This is the middle cross member in the hinged, insulated roof of a dog kennel. It runs from front to rear between two edge battens 30 mm high, whose inner faces are 794 mm apart. One 4 × 80 mm screw through each 50 mm wide batten enters its end on the centre line. A deck is nailed on from above and a ceiling from below, both flush with the battens, and insulation fills the bays on either side. The shut roof is held up by the front wall and the rear hinges, 770 mm apart. A 60 kg dog may climb up and stand right over the member, a load of 590 N at mid-span. The inside of the roof stays dry, and 200 are needed a year.

The standing dog sizes this member: 590 × 0.77/4 = 114 Nm at mid-span.

The height is settled at 30 mm, since deck and ceiling must both lie flush on it and on the battens. Strength therefore has to come from width. At 50 mm the section modulus is 50 × 30²/6 = 7500 mm³ and the stress 15 MPa, which sound spruce bears for a short load even without help from the sheets. The width also gives the nails from above and below a broad target.

It is a planed batten, sawn square to 794 mm. Each end has one central 2.6 mm pilot, 31 mm deep, for the 30 mm of screw that gets past the batten. Nothing is drilled near mid-span, where the bending is greatest.

The model, in CadQuery:

```python
"""Rafter."""

import cadquery as cq

GAP = 1
THICK = 30
BROAD = 50
ROOF_W = 900
FELT_T = 2
PILOT = 2.6
PILOT_L = 31

DECK_W = ROOF_W - 2 * (FELT_T + GAP)
RAFTER_L = DECK_W - 2 * BROAD

result = (
    cq.Workplane("XY")
    .box(BROAD, RAFTER_L, THICK)
    .faces(">Y")
    .workplane(centerOption="CenterOfBoundBox")
    .hole(PILOT, PILOT_L)
    .faces("<Y")
    .workplane(centerOption="CenterOfBoundBox")
    .hole(PILOT, PILOT_L)
)
```
